At the end of a roller conveyor, a loaded pallet of 1,550 kg arrives at 0.16 m/s and runs against two buffers, each of which needs a holder on the conveyor's end tie, a 40 mm square tube whose top is 285 mm above the floor. Each buffer is 40 mm in diameter with an M8 stud 12 mm long; its axis lies level, 405 mm above the floor and 625 mm to either side of the conveyor's middle, and its root is in the plane of the tie's outer face, with the buffer pointing back over the tie. If the rollers keep driving they push each buffer with up to 2.1 kN; 80 holders are needed a year.

The impact is mild: 0.5 x 1,550 x 0.16² = 20 J over two buffers. The steady push of the rollers is worse. It acts 120 mm above the tie's top, where the holder starts to stand free, and gives 2,100 N x 120 mm = 252 N m.

An upright plate against the tie's outer face puts the buffer's root in the right plane without any bend. At 60 mm wide and 12.7 mm thick its section modulus is 1,613 mm³, so the stress is 156 MPa. I use S355, which leaves a factor of about 2.3 for a pallet that arrives askew and leans on one stop.

The thickness also takes the whole 12 mm stud in a tapped M8 hole. The plate is 181 mm high. It overlaps the tie by 36 of its 40 mm. The 4 mm left below it is no flat ledge, because the tube's corners are rounded to 6 mm, so the lower weld runs on the round. The push only presses the plate on to the tie there. The upper weld, in the groove between the plate and the tie's top corner, takes the pull: 2,100 N x 154 mm / 31 mm = 10.4 kN, or 58 MPa over 60 mm with a 3 mm throat. It is laser-cut, tapped, welded on and painted.

The part in CadQuery (millimetres):

```python
"""Pallet stop, drawn lying flat: y is up when fitted, and x = y = 0 is the buffer's axis, 404.9 mm above the floor.

The face z = T12 lies against the tie and takes the buffer; z = 0 is the outer face.
"""

import cadquery as cq

T12 = 12.7
UCP206 = (30, 42.9, 165, 121, 48, 17, 22.2, 12)
ROLLER_D = 114
RAIL_TOP = 285
ROLLER_Z = RAIL_TOP + UCP206[1]
PALLET_Z = ROLLER_Z + ROLLER_D / 2
PALLET_STOP_Z = PALLET_Z + 20

y0, y1 = RAIL_TOP - 36 - PALLET_STOP_Z, 25

result = (
    cq.Workplane("XY")
    .moveTo(0, (y0 + y1) / 2)
    .rect(60, y1 - y0)
    .extrude(T12)
    .edges("|Z")
    .fillet(4)
    .faces(">Z")
    .workplane(origin=(0, 0, T12))
    .hole(8)
)
```
